- Closes the end of a small gripper's air cylinder and must come out again for service.
- Datum: the cylinder's end face; depths in mm, along the axis.
- The mouth is 9.0 diameter down to 2.9, then narrows at 30 degrees to the axis to the 8.7 bore.
- A DIN 472 circlip, size 9, holds the part in; its lower face is at 1.9.
- Seal: O-ring 6 × 1.5, nitrile, against the 8.7 bore.
- The piston comes up to 7.4. A 1 mm airway enters at 8.2 and must stay open.
- Air at 6.5 bar pushes outward with 39 N.
- Only the outer face can be reached once it is fitted, and it lies below the rim.
- Dry hall, 5 to 60 °C; 1,500 a year.

With the outer face sunk under a circlip, there is nothing to grip when the cover has to come out. So it gets a blind M2.5 hole in the middle: a screw draws it. The drilling stops 1.1 mm short of the inner face and stays airtight.

It is a plain turned plug of 303 stainless, which does not rust in a dry hall. The 8.94 mm flange steps down on the same 30 degree cone as the cylinder and seats there, with the outer face at 2.0 mm. That leaves 0.1 mm for the circlip to spring into its groove freely; under pressure the cover rises against it.

The O-ring groove is 6.3 mm at the root and 2 mm wide, which squeezes the ring 20 % in the bore. The plug is 5.2 mm long and ends at 7.2 mm, 0.2 mm short of the piston and clear of the airway.

The part in CadQuery (millimetres):

```python
"""Cover. Origin: the centre of the outer face."""

from math import radians, tan
import cadquery as cq

BREAK = 0.2
HOLE_BREAK = 0.1
M2_5, M3 = 2.5, 3
PITCH = {M2_5: 0.45, M3: 0.5}
DRILL_POINT = 140
MOUTH_D = 9
CLIP_GROOVE_W = 0.9
CLIP_GROOVE_AT = 1
CLIP_AT = CLIP_GROOVE_AT + CLIP_GROOVE_W
BORE_D = 8.7
CONE_AT, LEAD_IN = 2.9, 30  # this cone leads the seals in and seats the cover
COVER_AT = CLIP_AT + 0.1  # seated on its cone, the cover leaves the circlip's groove free
COVER_L, COVER_PLAY = 5.2, 0.06
COVER_CONE_FROM = CONE_AT - COVER_AT + COVER_PLAY / 2 / tan(radians(LEAD_IN))
COVER_GROOVE_D, COVER_GROOVE_W, COVER_GROOVE_FROM = 6.3, 2, 1.9
PULLER_THREAD, PULLER_DRILL = 3, 3.7  # blind M2.5: a screw draws the cover out for service


def tap_drill(thread):
    return thread - PITCH[thread]


def point_length(diameter):
    return diameter / 2 / tan(radians(DRILL_POINT / 2))


def cone_length(wide, narrow):
    return (wide - narrow) / 2 / tan(radians(LEAD_IN))


def revolved(points):
    """A round feature from its half section (radius, z)."""
    return cq.Workplane("XZ").polyline(points).close().revolve(360, (0, 0), (0, 1))


def tapped_hole(thread, thread_deep, drill_deep):
    """A blind tapped hole with its countersink and drill point, pointing down from the origin."""
    core = tap_drill(thread) / 2
    return revolved([(0, 0), (thread / 2 + HOLE_BREAK, 0), (thread / 2, -HOLE_BREAK), (thread / 2, -thread_deep), (core, -thread_deep),
                     (core, -drill_deep), (0, -drill_deep - point_length(2 * core))])


flange, spigot, root = (MOUTH_D - COVER_PLAY) / 2, (BORE_D - COVER_PLAY) / 2, COVER_GROOVE_D / 2
groove_end = COVER_GROOVE_FROM + COVER_GROOVE_W
puller_hole = tapped_hole(M2_5, PULLER_THREAD, PULLER_DRILL)
cover = revolved([
    (0, 0), (flange - HOLE_BREAK, 0), (flange, -HOLE_BREAK), (flange, -COVER_CONE_FROM), (spigot, -COVER_CONE_FROM - cone_length(MOUTH_D, BORE_D)), (spigot, -COVER_GROOVE_FROM),
    (root, -COVER_GROOVE_FROM), (root, -groove_end), (spigot, -groove_end), (spigot, BREAK - COVER_L), (spigot - BREAK, -COVER_L), (0, -COVER_L)])

result = cover.cut(puller_hole)
```
